A battery cabinet of 1,150 kg is hoisted by M20 eye bolts (DIN 580, shank 30 mm) at its four top corners, and each needs a solid thread under the 1.5 mm roof. If only two diagonal sling legs pull, 45 degrees from upright, an eye sees 8.0 kN. Zero is the eye's axis at the roof's underside. The web of a roof bearer stands 15 mm to one side; two M8 bolts come through it from outside, 22 mm towards the bearer's end and 15.5 and 39.5 mm down, and reach 11.5 mm past it. The bearer leaves room from 17 mm inward to 37 mm outward along its length, and down to its lower lip at 52.5 mm. The same block should fit all four corners. Quantity: 4,000 a year.

The leg load is 1,150 / 2 / cos 45° = 813 kg, or 8.0 kN, and thin sheet cannot hold an M20 thread against it. A block sawn from S235 bar can; it is drilled, tapped and zinc plated.

The block is 30 mm thick. That leaves 5 mm of steel on each side of the M20 thread and keeps the eye 15 mm from the web. A thicker block would move the pull farther inward and twist the upright more.

It is 50 mm long, with 15 mm on one side of the eye and 35 mm on the other, where the M8 bolts enter. About 8 mm of steel stay between their threads and the eye's. At 48 mm high it touches the roof, so the eye bolt clamps the sheet onto solid steel, and it clears the bearer's lower lip by 4.5 mm.

The M20 thread is 30 mm deep in a hole drilled right through. The M8 threads also run right through, so bolts can enter from either side and one block suits every corner.

The part in build123d (millimetres):

```python
"""Lifting block. The origin is the mouth of the eye bolt's thread. The bearer's two bolts hold it inside the web, where a sling's pull twists the upright least."""

from build123d import *

X = Vector(1, 0, 0)
Z = Vector(0, 0, 1)
UP = (Align.CENTER, Align.CENTER, Align.MIN)
BOTH = (-1, 1)
BOLT_Y = 333
BEARER_H = 55
BEARER_BOLT_Z = [-BEARER_H / 2 + s * 12 for s in BOTH]
LIFT_L = 50
LIFT_T = 30
LIFT_H = 48
LIFT_END = 15
EYE_THREAD = 20
EYE_DEPTH = 30
EYE_CORE = (17.5, LIFT_H)
EYE_Y = 311
LIFT_TAPS = [([(0, 0, 0)], -Z, EYE_THREAD, EYE_DEPTH), ([(LIFT_T / 2, BOLT_Y - EYE_Y, z) for z in BEARER_BOLT_Z], -X, 8, LIFT_T)]


def facing(points, way):
    """A place at each point, with its z along way."""
    return [Plane(point, z_dir=way).location for point in points]


def holes(mouths, way, d, depth):
    """Holes in the part that is being built."""
    with Locations(*facing(mouths, way)):
        Cylinder(d / 2, depth, align=UP, mode=Mode.SUBTRACT)


def tapped(taps):
    """Tapped holes in the part that is being built."""
    for mouths, way, m, length in taps:
        holes(mouths, way, m, length)


def slab(xs, ys, zs, mode=Mode.ADD):
    """A box between two values on each axis, in the part that is being built."""
    with Locations(tuple(sum(pair) / 2 for pair in (xs, ys, zs))):
        Box(*(abs(b - a) for a, b in (xs, ys, zs)), mode=mode)


with BuildPart() as block:
    slab((-LIFT_T / 2, LIFT_T / 2), (-LIFT_END, LIFT_L - LIFT_END), (-LIFT_H, 0))
    holes([(0, 0, 0)], -Z, *EYE_CORE)
    tapped(LIFT_TAPS)

result = block.part
```
